On the side of our parts washer a cover shields the level switches and temperature probes. It is a three-sided upright channel of 1.2 mm stainless, 200 wide and 120 deep, open toward the wall and at the top. A cable duct hangs over it and reaches 60.4 mm out from the wall, and the duct's lid, its lowest edge, is 55.3 mm above the cover's top edge. A cable gland points down out of the duct, centred across the cover and 25 mm from the wall; it measures 29 mm over its corners.

Close the top, so that water and knocks don't get in from above. The cover is unscrewed and drawn straight off the wall for service, with the cable still connected, and your part goes with it. Detergent splashes are normal. One for each machine, 40 a year.

The cable stays when the cover comes off, so the top needs a way out for the gland. That makes it a folded cap, open at the back, with a slot running to the wall.

The slot is 34 wide and ends in a 34 mm round, 25 mm from the wall. It clears the gland's corners by 2.5 mm on each side, and the cap slides past without touching the cable. The slot stays open round the gland, but it ends 42 mm from the wall and the duct above reaches 60.4 mm out, so water that falls past the duct lands 18 mm clear of it. On a level top it could still run back to the slot, which has no rim, so the top falls 10 mm toward the front. That opens 6 mm under the duct's front edge, but only a splash within 14° of level can reach the slot through it.

In plan it matches the cover, 200 × 120, so that its three sides stand on the cover's edge and can be welded there. The front one is 44 high, and the other two taper to it from 54 at the back. That leaves the back edge 1.3 mm under the duct's lid, so the cap still draws straight off. The top and the two sides stop 2.4 mm short of the wall, so that they don't scrape; the cap itself is thus 117.6 mm deep.

It is lasered and folded from 1.2 mm stainless 304, the cover's own sheet, so the weld joins like to like.

Folding leaves the two front corners open: each has a 2.4 mm notch in the top and a 0.3 mm slit below it, out beyond the duct, where splashes would get in. Both are welded shut, notch and full height, before the cap goes onto the cover.

CAD program (FreeCAD, mm):

```python
"""Cover hood. Open and slotted toward the wall, so that it slides over the cable's gland.

Drawn upside down: its top runs from z = 0 at the back to z = 10 at the front, and its sides rise to z = 54. The origin is the middle of the cover in plan, and the wall is at y = -60.
The two front corners are welded shut, notch and full height."""

import math

import FreeCAD as App
import Part
from FreeCAD import Vector

X, Y, Z = Vector(1, 0, 0), Vector(0, 1, 0), Vector(0, 0, 1)
SIDES = (-1, 1)
DUCT_T = 1.2
DUCT_GLAND_Y = 25
COVER_X = (448, 648)
COVER_D = 120
HOOD_H = 54
HOOD_FALL = 10  # toward the front, so that water runs away from the slot


def both(half):
    return (-half, half)


def folded(path, t):
    """The section of bent sheet: one face follows the path, the metal lies to its left, bends have an inner radius of t."""
    front = [Vector(x, y, 0) for x, y in path]
    ways = [(b - a).normalize() for a, b in zip(front, front[1:])]
    left = [Z.cross(w) for w in ways]
    back = [p + (m + n) * (t / (1 + m.dot(n))) for p, m, n in zip(front, left[:1] + left, left + left[-1:])]
    faces = []
    for line, outer_on_left_turn in ((front, True), (back, False)):
        edges = []
        start = line[0]
        for k in range(1, len(line) - 1):
            u, v = ways[k - 1], ways[k]
            radius = 2 * t if (u.cross(v).z > 0) == outer_on_left_turn else t
            half = u.getAngle(v) / 2
            setback = radius * math.tan(half)
            begin, end = line[k] - u * setback, line[k] + v * setback
            middle = line[k] + (v - u).normalize() * (radius / math.cos(half) - radius)
            edges.append(Part.makeLine(start, begin))
            edges.append(Part.Arc(begin, middle, end).toShape())
            start = end
        edges.append(Part.makeLine(start, line[-1]))
        faces.append(edges)
    ends = [Part.makeLine(front[-1], back[-1]), Part.makeLine(back[0], front[0])]
    return Part.Face(Part.Wire(faces[0] + ends[:1] + faces[1][::-1] + ends[1:]))


def along(axis, span, section):
    """Extrudes a section over a span of one axis; it is drawn in the other two, in the order x, y, z."""
    turn, way = {
        "x": (App.Rotation(Y, Z, X), X),
        "y": (App.Rotation(X, Z, Y * -1), Y),
    }[axis]
    face = section.transformed(App.Placement(way * span[0], turn).toMatrix())
    return face.extrude(way * (span[1] - span[0]))


def block(x, y, z):
    """A box over a span of each axis."""
    size = [abs(b - a) for a, b in (x, y, z)]
    return Part.makeBox(*size, Vector(min(x), min(y), min(z)))


def holes(d, spots, reach=70):
    """Holes that reach so far to each side of their spots."""
    return [Part.makeCylinder(d / 2, 2 * reach, Vector(x, y, -reach)) for x, y in spots]


def pan(length, width, depth, fall, t):
    """A tray with three sides folded up, relieved corners and a welding gap between the sides.

    It ends open, 2 t short of its full width at -y; from there its floor rises by the fall to +y."""
    a, b = length / 2, width / 2
    back, bend = 2 * t - b, fall + 2 * t
    slope = fall / (b - back)
    tilt = App.Placement(Y * back, App.Rotation(X, math.degrees(math.atan(slope))))
    tray = along("x", both(a - 2 * t), folded([(0, -back * slope), (b, fall), (b, depth)], t))
    sides = along("y", both(length), folded([(-a, depth), (-a, 0), (a, 0), (a, depth)], t)).transformed(tilt.toMatrix())
    parts = [sides.common(block(both(length), (back, b - 2 * t), both(depth)))]
    parts.append(block(both(a - t - 0.2), (b - t, b), (bend, depth)))
    for s in SIDES:
        parts.append(block((s * a, s * (a - t)), (0, b - t - 0.2), (bend, depth)))
    return tray.multiFuse(parts).removeSplitter()


width, wall, gland = COVER_X[1] - COVER_X[0], -COVER_D / 2, DUCT_GLAND_Y - COVER_D / 2
hood = pan(width, COVER_D, HOOD_H, HOOD_FALL, DUCT_T)
for hole in holes(34, [(0, gland)]):
    hood = hood.cut(hole)
hood = hood.cut(block(both(17), (wall, gland), both(HOOD_FALL)))

result = hood.removeSplitter()
Part.show(result)
```
